A robot's wrist joint is open at its back, where the electronics sit. It needs a cover that comes off for service, keeps out dust and splashes, and has no sharp edges, as people work beside it.

The housing is 77 mm across. Its rim slants by 23.5° and is highest at 0°. Datum: where the rim's plane crosses the axis. M3 threads, 6 mm deep, lie at radius 31.5 mm: at 60° and 300° with their faces at +4.9 mm, and at 180° at -15.6 mm. Foam 1.5 mm thick lies on the rim and should be squeezed to 1 mm; seen along the axis it is 76 mm across.

Inside, a coil at 270°, 16 mm across, reaches +23.6 mm out to radius 30.5 mm, and wires loop up to +26 mm in the middle. A circuit board, 66 mm across, lies at +7 to +8.6 mm; round each thread it has a slot, 9 mm wide, that runs outward from radius 27 mm. 12,000 a year.

At 12,000 a year, a domed shell with bosses suits injection moulding. PC-ABS stands knocks, and the wall is 2 mm. Screw notches and bosses all run along the joint's axis, with draft.

The dome is 27.5 mm high inside and so clears the wires. Each screw passes a boss whose foot stands on the housing's threaded face. The screws therefore clamp the bosses, and the feet set the foam's 1 mm gap. The floors of the screw notches lie at +19.9 and +19.4 mm, so the low thread at 180° takes an M3 x 40 and the others M3 x 20. The screw holes open inside the foam, so each head needs a sealing washer under it, 6 mm across and 0.5 mm thick, to keep splashes out; 4.5 mm of thread then engages.

A rounded bead runs round the edge, 0.5 mm beyond the housing. Its lip, 0.8 mm thick, surrounds the foam with 0.2 mm of play and ends 0.3 mm above the rim, so it never takes the load. A rib follows the long screw, beside a panel raised in two steps.

People work beside the joint, and without a radius the notches' rims, the bead's lower edge, and the steps of rib and panel would all be sharp. The notches' rims are rounded by 0.3 mm; 0.5 mm would run over the edge of the dome's flat top, which lies only 0.45 mm from the nearest rim. The bead's lower edge is rounded over 0.5 mm, as the rim's slant tightens the curve to about half of that on the low side. The steps have 0.2 mm. So have the notches' roots, which still leaves the 6 mm washers a flat seat. The rib ends 1 mm below its notch, clear of the rounded rim.

The part in build123d (millimetres):

```python
"""Small cap. z runs outward along the joint's axis; the brief's datum lies at z = 26. The tables also hold sizes of the robot's other parts."""

import math
from functools import cache
from build123d import *

def Sizes(**sizes):
    """A named set of sizes."""
    return type("Sizes", (), sizes)


BEARING_FIT = 0.012  # the outer rings slide in H7 seats
CLEARANCE = {2.5: 2.9, 3: 3.4, 4: 4.5, 5: 5.5, 6: 6.6}
LARGE_CLAMP = Sizes(rim=88, neck=83, bore=75, throat=68, outside=110, shoulder=112, screws=98, band=113)
TEETH = 16
SPIGOT_LENGTH = 7
WRIST_SCREWS = 8
LARGE = Sizes(
    name="Large", d=116, wall=4, port_d=LARGE_CLAMP.shoulder, blend=6, face=-63.5, end=-56, rim=37, slope=20,
    cap_screws={45: 16, 315: 16, 135: 30, 225: 30},
    cap_rows=[(56.8, 39, 20), (55.8, 47, 15), (54.2, 54.5, 11), (52, 59.5, 8.5), (48.5, 62.8, 7), (43, 64.2, 7)],
    gear=-50.7, flange_d=88, hub_d=30, hub=6, seal_od=111, seal=5,
    spline_od=85, spline=10, flex_d=62.4, brim=3, generator_d=61.2,  # size 25 strain wave gear
    roller_id=66, roller_od=110, roller_pcd=88, roller=20.7, outer_ring=19, floor=8,
    screw=4, screw_length=30, gear_pcd=102, gear_screws=12, spline_pcd=74, spline_screws=TEETH, spline_screw_length=25,
    tube_id=18, tube_od=21, shaft_id=24, journal=30, rotor_seat=32, lip_seat=35, lip_seal_od=45,
    bearing_od=42, bearing=7, collar_d=48, collar=3, cam_pcd=40, cam_screw=2.5, cam_screw_length=10,
    stator_od=80, stator_shrink=0.09, rotor_od=52, rotor_press=0.04, stack=22, winding=3, post_pcd=86, carrier_d=85,
    clutch_spring=Sizes(bore=30.4, d=41.6, sheet=0.55, free=6.7, fitted=2.7, newtons=300),
    bearing_spring=Sizes(bore=35, d=41.4, sheet=0.7, free=2.5, newtons=160),
    star_od=62, star_hub=44, washer_od=42, clip_groove=28.6, clip=1.5, tube_bearing_od=27, hub_seat=8,
    motor_ring=Sizes(bore=39, d=46, pairs=33, pole=2), output_ring=Sizes(d=34, pairs=32, pole=1.5),
    board_d=96, board_flat=42, boot=11,
    axis_socket=(-41.5, 0, 0), port_socket=(31, -12.5, 180), motor_socket=(19.5, 22.5, -35),  # x, y and facing
    axis_bus_socket=(-5.5, -18, -90), port_bus_socket=(37.5, -3.5, 0),
    rated=108, peak=150)
SMALL = Sizes(
    name="Small", d=77, wall=3.5, port_d=75, blend=5, face=-49, end=-48.3, rim=26, slope=23.5,
    cap_screws={60: 20, 300: 20, 180: 40},
    cap_rows=[(37.5, 28, 23.5), (36.7, 36, 16.5), (36, 44, 8.8), (34.2, 50.5, 2.8), (31.6, 54, 0.4), (27.5, 55.5, 0)],
    gear=-46, flange_d=58, hub_d=18, hub=10, seal_od=71, seal=4,
    spline_od=50, spline=6, flex_d=35.2, brim=2.4, generator_d=34,  # size 14 strain wave gear
    roller_id=38, roller_od=70, roller_pcd=54, roller=15.1, outer_ring=12, floor=6.5,
    screw=3, screw_length=20, gear_pcd=64, gear_screws=6, spline_pcd=44, spline_screws=WRIST_SCREWS, spline_screw_length=20,
    tube_id=10, tube_od=13, shaft_id=14, journal=17, rotor_seat=18, lip_seat=20, lip_seal_od=28,
    bearing_od=26, bearing=5, collar_d=23, collar=2,
    stator_od=50, stator_shrink=0.07, rotor_od=29, rotor_press=0.025, stack=15, winding=4, post_pcd=58, carrier_d=55,
    clutch_spring=Sizes(bore=17.4, d=23.6, sheet=0.3, free=4.3, fitted=2, newtons=80),
    bearing_spring=Sizes(bore=21, d=25.4, sheet=0.4, free=2.2, newtons=65),
    star_od=40, star_hub=26, washer_od=24, clip_groove=16.2, clip=1, tube_bearing_od=18, hub_seat=3.4,
    motor_ring=Sizes(bore=31, d=36, pairs=26, pole=2), output_ring=Sizes(d=29, pairs=32, pole=1.28),
    board_d=66, board_flat=26, boot=13.5,
    axis_socket=(-23, -7.6, 90), port_socket=(21.6, 2.6, 105), motor_socket=(17.8, 15.8, 15),  # x, y and facing
    axis_bus_socket=(-15.9, -3.2, 180), port_bus_socket=(24.1, -7.2, 15),
    rated=11, peak=28)
SPLINE_RECESS = 4.5
SEAL_LEAD_IN = (0.8, 2)
WEB = 4
WEB_RELIEF = 0.5
LIP_SEAL_SEAT = 3
CARRIER = 4
CARRIER_LIP = 1.5
STANDOFF = 20
THRUST_RING = 2.5
STAR = 2
WASHER = 1
WAVE_GAP = 1.5
HUB = Sizes(spigot=25, wall=2, disc=1.5, floor=0.8, relief=0.4)
TUBE_BEARING = 4
MOTOR_RING = Sizes(thick=4, bed=0.5, chip=1.2)
OUTPUT_RING = Sizes(thick=2.2, behind=0.5, tracks=3.6, chip=0.9)
READER_GAP = 0.5  # to each chip at its highest; a gauge that stands on the standoffs holds both rings there while their adhesive sets
CAP_WALL = 2
CAP_BEAD = 0.5
CAP_BEAD_ROWS = [(0.5, 0.3), (0.15, 0.45), (0, 0.8), (0.1, 1.5), (0.5, 2.8), (1.5, 3.7), (3, 4.1)]  # the first three round its lower edge
CAP_LIP = Sizes(wall=0.8, gap=0.3, play=0.2)  # it centres the gasket
CAP_PANEL = Sizes(angle=140, width=20, top=38, heights=(0.45, 0.8), border=2.5)
CAP_THREAD = 5
CAP_SPOT = 8
CAP_BOSS = 7
CAP_NOTCH = 6.4
CAP_ROUND = Sizes(notch=0.3, root=0.2, step=0.2, corner=1)  # a larger notch radius would meet the edge of the flat top
GASKET_FITTED = 1
for s in (LARGE, SMALL):  # heights of the faces that the parts stack on
    s.front_bearing = s.gear - 0.5 - s.bearing
    s.tube_seat = s.front_bearing - WAVE_GAP
    s.ring = s.gear + s.spline
    s.cam_top = s.ring - 0.5
    s.web = s.ring + s.roller + s.brim
    s.seal_top = s.gear + SPLINE_RECESS - SEAL_LEAD_IN[1] + 0.1
    s.underside = s.face if s is LARGE else s.face - SPIGOT_LENGTH
    s.screw_seat = s.underside + s.screw + 0.2
    s.input_seal = s.web + WEB_RELIEF + LIP_SEAL_SEAT
    s.stator = s.web + WEB_RELIEF + WEB + 1 + s.winding
    s.carrier = s.stator + s.stack + s.winding + 3
    s.deck = s.carrier + CARRIER
    s.thrust = s.deck - CARRIER_LIP
    s.star = s.thrust + THRUST_RING
    s.keyway = s.star + STAR - 0.5
    s.clutch = s.star + STAR + WASHER
    s.washers = [s.star + STAR] + [s.clutch + s.clutch_spring.fitted] * (s is LARGE)  # the second backs a spring that is wider than the circlip
    s.circlip = s.star + STAR + len(s.washers) * WASHER + s.clutch_spring.fitted
    s.board = s.deck + STANDOFF
    s.motor_code, s.code = (s.board - ring.chip - READER_GAP for ring in (MOTOR_RING, OUTPUT_RING))
    s.shelf = s.motor_code - MOTOR_RING.thick - MOTOR_RING.bed
    s.tube_shoulder = s.code - OUTPUT_RING.thick - OUTPUT_RING.behind - TUBE_BEARING
    s.shaft_end = s.tube_shoulder - HUB.relief - HUB.floor
    s.catch_y = -s.star_od / 2 - 2.5
    s.cap_screw_at = s.d / 2 - s.wall - CAP_BOSS / 2
    s.bearing_seat = s.bearing_od + BEARING_FIT
    s.tube_bearing = Sizes(journal=s.tube_od - 1, bearing_od=s.tube_bearing_od, bearing=TUBE_BEARING)
    for b in (s, s.tube_bearing):
        b.inner_ring_od = round(b.journal + 0.32 * (b.bearing_od - b.journal), 1)
DRAFT = 1
BOTTOM = (Align.CENTER, Align.CENTER, Align.MIN)


def polar(radius, angle, z=0):
    return radius * math.cos(math.radians(angle)), radius * math.sin(math.radians(angle)), z


def rim_plane(s, rise=0):
    """The slanted face that the cap sits on."""
    return Plane(Pos(0, 0, s.rim + rise) * Rot(0, -s.slope, 0))


def cap_spots(s, rise=0):
    """The level faces that the cap's bosses stand on."""
    places = [polar(s.cap_screw_at, angle) for angle in s.cap_screws]
    return [(x, y, round(s.rim + rise + (x - CAP_SPOT / 2) * math.tan(math.radians(s.slope)) - 0.2, 1)) for x, y, _ in places]


def dome(rows, ruled=False):
    """A loft through slanted sections (radius seen along z, height, slant)."""
    with BuildPart() as body:
        for r, z, slant in rows:
            with BuildSketch(Plane(Pos(0, 0, z) * Rot(0, -slant, 0))):
                Ellipse(r / math.cos(math.radians(slant)) + 0.001, r)
        loft(ruled=ruled)
    return body.part


def cap_seats(s):
    return [(x, y, z + length - CAP_THREAD) for (x, y, z), length in zip(cap_spots(s), s.cap_screws.values())]


def cap_slot(s, angle, z, width):
    """A slot that runs outward from a cap screw."""
    with BuildSketch(Plane.XY.rotated((0, 0, angle)).offset(z)) as slot:
        with Locations((s.cap_screw_at + CAP_SPOT, 0)):
            SlotCenterToCenter(2 * CAP_SPOT, width)
    return slot.sketch


def gasket_edge(s):
    return s.d / 2 + CAP_BEAD - CAP_LIP.wall - CAP_LIP.play


@cache
def gasket_recess(s):
    """The room inside the cap's lip."""
    wall, depth = gasket_edge(s) + CAP_LIP.play, GASKET_FITTED / math.cos(math.radians(s.slope))
    return dome([(wall, s.rim, s.slope), (wall - 0.03, s.rim + depth, s.slope)], True)


@cache
def cap_relief(s, angle, width, top, draft, height):
    """A rib or panel that stands out of the dome. Its round corners let one fillet follow the whole step."""
    foot, head = width / 2, width / 2 - top * math.tan(math.radians(draft))
    with BuildPart() as relief:
        with BuildSketch(Plane.YZ.rotated((0, 0, angle)).offset(s.d / 2 - 10)) as outline:
            Polygon((-foot, 0), (foot, 0), (head, top), (-head, top), align=None)
            fillet(outline.vertices().sort_by(Axis.Y)[-2:], CAP_ROUND.corner)
        extrude(amount=20)
        add(dome([(r + height, z + 0.2, slant) for r, z, slant in s.cap_rows]), mode=Mode.INTERSECT)
        outside = relief.faces().sort_by_distance((0, 0, s.rim))[-1]
        fillet(outside.edges().sort_by()[1:], CAP_ROUND.step)  # the bead hides the lowest edge
    return relief.part


def cap_reliefs(s):
    """The small cap has a rib under its long screw, and beside that a panel that rises in two steps."""
    panel, border, (low, high) = CAP_PANEL, CAP_PANEL.border, CAP_PANEL.heights
    return [cap_relief(s, panel.angle, panel.width, panel.top, 2 * DRAFT, low),
            cap_relief(s, panel.angle, panel.width - 2 * border, panel.top - border, 2 * DRAFT, high),
            cap_relief(s, 180, CAP_NOTCH - 1, cap_seats(s)[-1][2] - 1, DRAFT, high)]


@cache
def cap_notch(s, angle, z):
    """The room for a screw's head. Its rounded root makes the rim one smooth loop."""
    with BuildPart() as notch:
        extrude(cap_slot(s, angle, z, CAP_NOTCH), amount=20, taper=-2 * DRAFT)
        fillet(notch.faces().sort_by()[0].edges(), CAP_ROUND.root)
    return notch.part


@cache
def notched_dome(s):
    """The dome with its notches, whose rims are rounded."""
    with BuildPart() as body:
        add(dome(s.cap_rows))
        for angle, (_, _, z) in zip(s.cap_screws, cap_seats(s)):
            add(cap_notch(s, angle, z), mode=Mode.SUBTRACT)
        side = body.faces().filter_by(GeomType.BSPLINE).sort_by(SortBy.AREA)[-1]
        fillet([edge for rim in side.inner_wires() for edge in rim.edges()], CAP_ROUND.notch)
    return body.part


@cache
def cap_skin(s):
    edge = s.d / 2 + CAP_BEAD
    with BuildPart() as skin:
        add(dome([(edge - inward, s.rim + up, s.slope) for inward, up in CAP_BEAD_ROWS]))
        split(bisect_by=rim_plane(s).offset(CAP_LIP.gap))
        add(notched_dome(s))
        for relief in cap_reliefs(s) if s is SMALL else []:
            add(relief)
    return skin.part


@cache
def cap_room(s):
    with BuildPart() as room:
        add(dome([(r - CAP_WALL, z - CAP_WALL, slant) for r, z, slant in s.cap_rows]))
        for angle, (_, _, foot), (_, _, seat) in zip(s.cap_screws, cap_spots(s), cap_seats(s)):
            extrude(cap_slot(s, angle, foot - 6, CAP_NOTCH), amount=seat - foot + 6, taper=-DRAFT / 2, mode=Mode.SUBTRACT)
            extrude(cap_slot(s, angle, seat - CAP_WALL, CAP_NOTCH + 3), amount=20, taper=-2 * DRAFT, mode=Mode.SUBTRACT)
    return room.part


@cache
def cap_feet(s):
    with BuildPart() as feet:
        with Locations(*cap_spots(s)):
            Cone(CAP_NOTCH / 2 - 0.3, CAP_NOTCH / 2 - 0.2, 5, align=BOTTOM)
    return feet.part


@cache
def cap_holes(s):
    with BuildPart() as holes:
        for spot, length in zip(cap_spots(s), s.cap_screws.values()):
            with Locations(spot):
                Cone(CLEARANCE[3] / 2 + 0.3, CLEARANCE[3] / 2 - 0.05, length - CAP_THREAD, align=BOTTOM)
    return holes.part


s = SMALL

with BuildPart() as part:
    add(cap_skin(s))
    add(gasket_recess(s), mode=Mode.SUBTRACT)
    add(cap_room(s), mode=Mode.SUBTRACT)
    add(cap_feet(s))
    add(cap_holes(s), mode=Mode.SUBTRACT)

result = part.part
```
